A rack-mount RF power generator draws cooling air through its front panel. This part closes the opening and carries four status lamps. Sizes are from the opening's centre.

- **Panel:** the opening is an oval, 128 x 64 mm. Behind it is a seat 134.6 x 72.6 mm with 14.3 mm corners, 4 mm deep.
- **Frame:** a plate with a 106 x 64 mm window closes the seat's back.
- **Earthing:** two conductive foam strips, 72 x 4 mm and 3.6 mm thick, lie on the frame 34 mm above and below centre. Squeeze them to 2.5 mm, and no further when a hand pushes.
- **Lamps:** four press-in bezels, 5.04 mm across, stand 13 mm apart on the vertical centreline.
- **Lamp board:** it hangs behind on two M2.5 screws, 9 mm to each side and 26 mm below centre.
- **Air:** at least 15 cm² open, but closed to a 12 mm finger.
- **Use:** indoors; 800 a year.

The part must pass air, stop fingers and hold its earthing strips at a set squeeze. I punch it from 1.5 mm 5052 sheet on a turret press, which needs no die of its own at 800 a year, and paint it, except where the earthing strips touch.

The plate is 134 x 72 mm, so it has 0.3 mm of play in its seat and overlaps the opening by 3 mm at the ends and 4 mm above and below.

There are 312 holes of 2.5 mm, which give 312 x 4.9 mm² = 15.3 cm². They are staggered, with 2 mm of metal between them, and all lie inside the oval. A blank strip 24.5 mm wide down the middle leaves solid metal for the lamps and the board's screws. The lamp holes are 5 mm, so the bezels press in with 0.04 mm of interference.

Four dimples stand 2.5 mm behind the sheet and rest on the frame beside its window. They set the foam's thickness and take a push from the front.

CAD program (FreeCAD, mm):

```python
"""Grille, from the opening's centre: the front face is at z = 0, z points back to the frame, and y points down."""

import math
import FreeCAD as App
import Part
from FreeCAD import Vector

SHEET = 1.5
CLEAR = {2.5: 2.9, 3: 3.4, 4: 4.5, 5: 5.5}
OVAL = (128, 64)
GRILLE = (134, 72)
GRILLE_R = 14
GRILLE_FOOT, GRILLE_FEET = 2.5, [(x, v) for x in (-57, 57) for v in (-27, 27)]
MESH_D, MESH_FIRST, MESH_COLUMN, MESH_ROW = 2.5, 13.5, 3.9, 4.5
LAMP_HOLE, LAMPS = 5, [(0, 13 * (k - 1.5)) for k in range(4)]
LAMP_SCREWS = [(-9, -26), (9, -26)]
STEP = 2.5
MESH = [(s * x, v) for s in (-1, 1) for i in range(13) for j in range(-7, 7)
        for x, v in [(MESH_FIRST + i * MESH_COLUMN, (j + (i + 1) % 2 / 2) * MESH_ROW)]
        if math.hypot(max(x - (OVAL[0] - OVAL[1]) / 2, 0), v) < (OVAL[1] - MESH_D) / 2]


def dimples(shape, d, at):
    def cones(z):
        return [Part.makeCone(d / 2 + STEP, d / 2, STEP, Vector(x, y, z)) for x, y in at]

    return shape.fuse(cones(SHEET)).cut(cones(0)).removeSplitter()


grille = Part.makeBox(GRILLE[0], GRILLE[1], SHEET, Vector(-GRILLE[0] / 2, -GRILLE[1] / 2, 0))
grille = grille.makeFillet(GRILLE_R, [e for e in grille.Edges if abs(e.Length - SHEET) < 1e-6])

holes = []
for d, at in ((MESH_D, MESH), (LAMP_HOLE, LAMPS), (CLEAR[2.5], [(x, -v) for x, v in LAMP_SCREWS])):
    for x, y in at:
        holes.append(Part.makeCylinder(d / 2, 3 * SHEET, Vector(x, y, -SHEET)))
grille = grille.cut(holes)

grille = dimples(grille, GRILLE_FOOT, GRILLE_FEET)  # these stop on the front frame when the grille is pushed

result = grille
Part.show(result)
```
